- The single, undriven front wheel of a toy of about 132 g. It rolls at up to 0.3 m/s on smooth floors.
- Its axis is 15 mm above the ground.
- Bearings: a plastic seat on each side, with inner faces 3.7 mm from the wheel's middle. The round bearing surface is 3.9 mm in diameter and 1.7 mm wide, next to that face.
- A retaining plate closes each seat between 5.65 and 7.15 mm from the middle, so the journal must reach past it.
- The wheel passes through a floor slot 7 mm wide.
- A child drops it in by hand, either way round.
- Worst load: 100 N down, shared by the two seats. Dry use, sunlight.
- 50,000 a year, at the lowest cost.

A separate axle would add a piece and a press operation. I mould wheel and journals in one, in clear orange ABS: the transparent grade (MABS) with a UV stabiliser, as plain ABS goes brittle in sunlight.

The stubs are 3.6 mm in diameter, which leaves 0.3 mm of play in the seats, and reach 7.5 mm from the middle, past the retaining plates. With 50 N on a stub, 1.05 mm from its root, bending is 50 x 1.05 / 4.4 = 12 MPa, so plastic is enough.

The thrust faces are 7 mm apart and leave 0.2 mm to each seat. From them the hub cones out to 7.4 mm at the web. A hole 1.6 mm wide and 9 mm deep, cored through one stub, takes out the thick lump that would sink.

The tread is 30 mm across and 5 mm wide, 1 mm clear of the slot on each side. It stands on a 1.6 mm web and is widest near one edge, where the mould parts.

The loose wheel, 30 mm across and 15 mm over its stubs, fits whole in the small-parts cylinder of 31.7 mm, so a small child could choke on it. With its axis 15 mm above the ground the wheel has to be 30 mm across, so it can't be made too big for the cylinder. I have asked the box's designer to print on the outside, where a buyer sees it: "Warning: not suitable for children under 36 months. Small parts, choking hazard."

CAD program (build123d, mm):

```python
"""Front wheel. The origin is its middle; its axis, which lies level in the toy, is z."""

from math import radians, tan
from build123d import *

DRAFT = 1
LEAD = 0.3  # lead-in chamfer
WHEEL_D, WHEEL_W, TREAD_T, TREAD_R, WEB_T = 30, 5, 3, 0.6, 1.6
HUB_D, HUB_L, FRONT_HUB_D = 5.6, 7, 7.4  # thrust faces, width over them, root of the front hub
STUB_D, STUB_L = 3.6, 7.5  # stubs of the front wheel, from the wheel's middle
HUB_CORE_D, HUB_CORE_L = 1.6, 9  # takes the lump out of the front hub, through one stub


def turned(*points):
    """A round solid about z from its half section (r, z)."""
    with BuildPart() as solid:
        with BuildSketch(Plane.XZ):
            Polygon(*points, align=None)
        revolve(axis=Axis.Z)
    return solid.part


def coring(d, depth):
    """A drafted hole that takes the lump out of the hub, from z = 0 upward."""
    return turned((0, 0), (d / 2, 0), (d / 2 - depth * tan(radians(DRAFT)), depth), (0, depth))


def wheel_disc():
    """Tread and web; the tread is widest near its +z edge, where the mould parts."""
    r, half, web = WHEEL_D / 2, WHEEL_W / 2, WEB_T / 2
    inner, taper = r - TREAD_T, WHEEL_W * tan(radians(DRAFT))
    with BuildPart() as disc:
        with BuildSketch(Plane.XZ) as section:
            Polygon((0, -web), (inner, -web), (inner + 0.3, -half), (r - taper, -half), (r, half), (inner + 0.3, half), (inner, web), (0, web), align=None)
            fillet(section.vertices().filter_by(lambda corner: corner.X > 1), TREAD_R)
        revolve(axis=Axis.Z)
    return disc.part


root, stub, half = FRONT_HUB_D / 2, STUB_D / 2, HUB_L / 2
with BuildPart() as wheel:
    add(wheel_disc())
    with BuildSketch(Plane.XZ):  # a coned hub, a thrust face and a stub on each side
        Polygon((0, 0), (root, 0), (root, WEB_T / 2), (HUB_D / 2, half), (stub, half), (stub - 0.03, STUB_L - LEAD), (stub - LEAD, STUB_L), (0, STUB_L), align=None)
        mirror(about=Plane.XZ)
    revolve(axis=Axis.Z)
    with Locations((0, 0, -STUB_L)):
        add(coring(HUB_CORE_D, HUB_CORE_L), mode=Mode.SUBTRACT)

result = wheel.part
```
